- Job: a fixed pin on a sampler's body. As the sample tray is lowered, it finds a slot in the tray's floor plate, and then keeps that plate from turning.
- Heights are from the body's top face. The pin stands in a 5.00 mm hole, 8 deep, in aluminium, 85 mm from the tray's axis.
- The plate is 1.5 mm thick and comes to rest with its underside at 0.35. Its slot is 5.2 wide and 6 long, along the radius.
- The plate may arrive 1.5 mm off to either side. A catch starts to free it from the tray when its underside is at 3.8; by then it must be within 0.5 mm of its place.
- Above the pin, the tray's underside is at 7.
- Side load: 6.3 N at most, from a jammed tray.
- Dry indoor air. 120 a year.

The load is small: 6.3 N at the plate's upper face, 1.85 mm up, bends a 5 mm pin with about 1 MPa. The shape is therefore all about finding the slot.

I turn it from 303 bar and passivate it. It is 4.97 mm across, which leaves 0.03 in the hole for retaining compound, and 0.23 of play in the slot. The full diameter runs up to 3.3 mm, well past the resting plate.

Above that, a cone 3.2 mm long narrows to a 1.5 mm tip. The tip enters the slot with the plate up to (5.2 - 1.5) / 2 = 1.85 mm off. At 3.8 mm up the cone is 4.43 across, so the plate is within 0.39 mm when the catch begins to let go.

The total height of 6.5 mm stays 0.5 below the tray.

The model, in build123d:

```python
"""Plate key. Its cone finds the floor plate's slot before the catch lets go, and it keeps the plate from turning."""

from build123d import *

FINE_EDGE = 0.3
BOND = 0.03  # gap of a seat that is filled with retaining compound
KEY_D = 5
KEY_SET = 8
KEY_H = 6.5
KEY_CONE = 3.2
KEY_TIP_D = 1.5


def half_section(*points):
    """Sketch of a turned piece, as (radius, z)."""
    with BuildSketch(Plane.XZ) as section:
        Polygon(*points, align=None)
    return section.sketch


r = (KEY_D - BOND) / 2
with BuildPart() as key:
    revolve(half_section((0, -KEY_SET), (r - FINE_EDGE, -KEY_SET), (r, FINE_EDGE - KEY_SET), (r, KEY_H - KEY_CONE), (KEY_TIP_D / 2, KEY_H), (0, KEY_H)), Axis.Z)

result = key.part
```
